One wall closes the right-hand end of a rover's front body, a box that must keep out dust and showers. Two a year.

Take the axle's centre as the datum, y toward the front, z up. The wall covers the end of a U-shaped tub in 1.21 mm 5052. The tub's outside runs from y = -218 to 50 and from z = -30.2 to 156.6, with 2.4 mm radii at its two lower corners. A flat rim is joined along the top.

The 50.8 mm axle tube passes through at the datum. It is pushed in from outside, and clamps inside the body carry it. A soft foam collar, 60 mm outside, is stuck round it on the outer face. Two M3 screws hold the lid's skirt at y = 20 and -170, z = 149; their nuts need 4.2 mm holes. Hands touch the edges during service.

The axle's load goes into the clamps, so this wall only has to seal and to hold two lid screws. It is cut by laser from the same 1.21 mm 5052 as the tub, which gives an even TIG weld between equal thicknesses. No bend is needed: the wall is a flat blank of 268 x 186.8 mm that follows the tub's profile, lower radii included.

The axle hole is 52.4 mm. That leaves 0.8 mm round the tube, so the tube slides in without touching and the weld's distortion does no harm. The foam collar still has a land 3.8 mm wide to stick to.

Clinch nuts go in the two 4.2 mm holes, since 1.21 mm of sheet is too thin for a useful M3 thread.

The outer face's edge is broken by 0.2 mm for hands. Paint follows after welding.

The part in build123d (millimetres):

```python
"""Front side, drawn flat: x points to the front, y up and z out of the body. The origin is on the inner face at ground level, 150 under the axle's centre."""

from build123d import *

WHEEL_D = 300
AXLE_Z = WHEEL_D / 2
FRONT_Y = -362
SHEET = 1.21
EDGE_BREAK = 0.2  # on the cut edges of large sheets that a hand meets
CLINCH = {3: (4.2, 6.3, 1.5), 4: (5.4, 7.9, 2)}  # clinch nuts: shank, body, height
TUBE_D = 50.8
PIN_COLLAR = 11.5
BUSH_T = 1.5
JOINT_Z = PIN_COLLAR + BUSH_T
KEEL_FRONT = -133
ROLL_Y = KEEL_FRONT - JOINT_Z
CLAMP_LOW = 121
FRONT_YOKE_Y = FRONT_Y - ROLL_Y
END_OUT = 50
END_TOP = 312
FRONT_BACK = FRONT_YOKE_Y - 2
GASKET_GAP = 3
END_RIM = END_TOP - SHEET - GASKET_GAP
END_WALL = END_RIM - SHEET
SKIRT_SCREW_Z = 299
SKIRT_SCREW_Y = (20, -170)
END_SOCKET_AT = (-150, 284)
SOCKET_HOLE = 10.2
UP = (0, 0, 1)
END_FLOOR = CLAMP_LOW - SHEET


def end_side_outline(back, socket):
    """The flat blank; its x is the distance in front of the axle, and its y the height above the ground."""
    with BuildSketch() as flat:
        with Locations((back, END_FLOOR)):
            Rectangle(END_OUT - back, END_WALL - END_FLOOR, align=(Align.MIN, Align.MIN))
        fillet(flat.vertices().group_by(Axis.Y)[0], 2 * SHEET)
        with Locations((0, AXLE_Z)):
            Circle(TUBE_D / 2 + 0.8, mode=Mode.SUBTRACT)
        with Locations(*[(y, SKIRT_SCREW_Z) for y in SKIRT_SCREW_Y]):
            Circle(CLINCH[3][0] / 2, mode=Mode.SUBTRACT)
        if socket:
            with Locations(END_SOCKET_AT):
                Circle(SOCKET_HOLE / 2, mode=Mode.SUBTRACT)
    return flat.face()


back = FRONT_BACK
socket = False
outside = UP

with BuildPart() as side:
    extrude(end_side_outline(back, socket), SHEET, dir=UP)
    chamfer(side.faces().sort_by(Axis((0, 0, 0), outside))[-1].outer_wire().edges(), EDGE_BREAK)

result = side.part
```
